Inside the console of a hanging lifting tool, a level part carries the column that holds the gripper. It ties that column to the stem and the console's walls.

Positions are from the stem's axis; "front" is toward the operator.

- Stem: tube, 33.7 mm across, ending here.
- Side walls: inner faces 51.3 mm left and right. A rear sheet has its outer face 17 mm in front of the stem's axis.
- Column: axis 70 mm in front. Its flange comes up from below, 86 mm square and 15.9 mm thick, with a 45.4 mm bore and four 9 mm holes on a 66 mm square.
- A 25 mm cylinder rod stands on the column's axis. It is brought in from the front with a nut, 37 mm over corners, already on it just below this part. The nut then rises a few millimetres into place.
- Valves begin 130 mm in front.
- Load: up to 4.7 kN downward from the column. A 50 kg reel in the gripper, its middle 228 mm behind the column's axis, adds a moment of 112 N·m.
- Quantity: 60 a year.

The column's screws come from below, and nuts above would be hard to hold inside the console. The part therefore needs threads of its own. S235 plate of 12.7 mm gives four M8 threads about one and a half diameters of length, and it welds to stem and walls.

Strength follows easily. Half the load, 2.35 kN, acts 18 mm from each side wall and bends the plate across its width with 42 N·m. The weakest section is in the middle, where the slot leaves only the 30 mm between the column's hole and the stem's: 52 MPa. The reel's 112 N·m bends the plate from front to rear. Beside the column's hole, 57 mm of plate remains: 73 MPa at most. Even added together, 125 MPa stays well under the 235 MPa at which S235 yields.

The laser cuts the whole outline. A 45.4 mm hole matches the flange's bore and lets the nut rise into it. A slot 27 mm wide runs from there to the front edge, so the 25 mm rod comes in sideways with its nut underneath. At the rear, a round lobe leaves 9 mm of metal round the stem's hole. The front edge ends at 118 mm, clear of the valves and 15 mm beyond the front screws.

The model, in CadQuery:

```python
"""Deck. Carries the column. The tilt cylinder's rod comes in through the slot."""

import cadquery as cq

THIN = 1.9
PLATE = 4.76
HEAVY = 12.7
STEM_D = 33.7
CONSOLE_HALF = 58
SIDE_X = CONSOLE_HALF - THIN
DECK_FRONT = -118
STEM_LOBE = 26
BACK_HALF = 38
LOBE_OUTLINE = [(24, 4), (BACK_HALF + 2, -15)]
COLUMN_Y = -70
TILT_ROD = 25
COLUMN_SQUARE = 66
DECK_HOLE = 45.4


def both_sides(half):
    """The corners of an outline that is symmetric about its y axis."""
    return [*half, *[(-x, y) for x, y in reversed(half)]]


lobe = cq.Workplane("XY").circle(STEM_LOBE).extrude(-HEAVY)

deck = (
    cq.Workplane("XY")
    .polyline(both_sides([*LOBE_OUTLINE, (SIDE_X - PLATE, -50), (SIDE_X - PLATE, DECK_FRONT)]))
    .close()
    .extrude(-HEAVY)
    .edges("|Z")
    .edges(cq.selectors.BoxSelector((-BACK_HALF - 3, -16, -HEAVY), (BACK_HALF + 3, -14, 0)))
    .fillet(4)
    .union(lobe)
)

deck = (
    deck
    .pushPoints([(0, 0)])
    .circle(STEM_D / 2 + 0.2)
    .cutBlind(-HEAVY)
    .pushPoints([(0, DECK_FRONT)])
    .rect(TILT_ROD + 2, 2 * (COLUMN_Y - DECK_FRONT))
    .cutBlind(-HEAVY)
    .pushPoints([(0, COLUMN_Y)])
    .circle(DECK_HOLE / 2)
    .cutBlind(-HEAVY)
    .pushPoints([(0, COLUMN_Y)])
    .rect(COLUMN_SQUARE, COLUMN_SQUARE, forConstruction=True)
    .vertices()
    .circle(4)
    .cutBlind(-HEAVY)
)

result = deck
```
